In each pole of a 690 V breaker, a link pushes the moving contact shut and pulls it open. It runs from the earthed steel mechanism into the live arc chamber, so it must also insulate: 12 kV impulse, at least 14 mm of creepage.

- **Mechanism end:** a 5.95 mm pin between two steel levers, 6.4 mm apart, whose round ends reach 6 mm from its axis. A retaining clip 0.7 mm thick shares that gap.
- **Contact end:** a 6.06 mm pin, 32 mm from the first.
- **Between them:** the chamber's front wall, with a slot 29 mm high and at least 5.6 mm wide. It is that wall's only opening, and arc gas should not pass it.

Play at the pins costs contact pressure. At the peak of a short circuit the link is compressed by an estimated 2 kN. It swings at both ends through 12,000 operations, in grease and some soot.

9,000 a year.

A steel link would bring earthed metal into the live chamber, and an unfilled plastic one would creep under load. Glass-epoxy laminate G10 insulates and is stiff. The link is flat, so it is cut from sheet, and both eyes are reamed in one jig to keep the 32 mm exact.

- **Thickness, 5 mm:** it nearly fills the wall's slot, with about 0.3 mm a side, and leaves little way for gas. With the 0.7 mm clip it also fits between the levers.
- **Eyes, 6.0 and 6.1 mm:** 0.05 mm of play on one pin and 0.04 mm on the other.
- **Width, 12 mm with round ends:** this leaves 3 mm round each eye. At 2 kN the pin presses with 2,000 / (6 × 5) = 67 MPa, and the middle carries 2,000 / (12 × 5) = 33 MPa.
- **Insulation:** 26 mm of laminate separates the two eyes. The levers' ends cover 3 mm of it, which leaves 23 mm against the 14 mm asked.

The model, in OpenSCAD:

```openscad
// Pole link.

$fn = 96;

LINK_T = 5;
LINK_PIN = 6;
EYE_R = 6;
POLE_LINK_L = 32;
CARRIER_EYE = 6.1;

eps = 0.01;

module disc(d, at = [0, 0]) {
    translate(at) circle(d = d);
}

module slot(a, b, width) {
    hull() {
        disc(width, a);
        disc(width, b);
    }
}

// A flat piece on z = 0 with its holes.
module blank(t) {
    difference() {
        linear_extrude(t) children(0);
        translate([0, 0, -eps])
            linear_extrude(t + 2 * eps) children([1 : $children - 1]);
    }
}

blank(LINK_T) {
    slot([0, 0], [POLE_LINK_L, 0], 2 * EYE_R);
    disc(LINK_PIN);
    disc(CARRIER_EYE, [POLE_LINK_L, 0]);
}
```
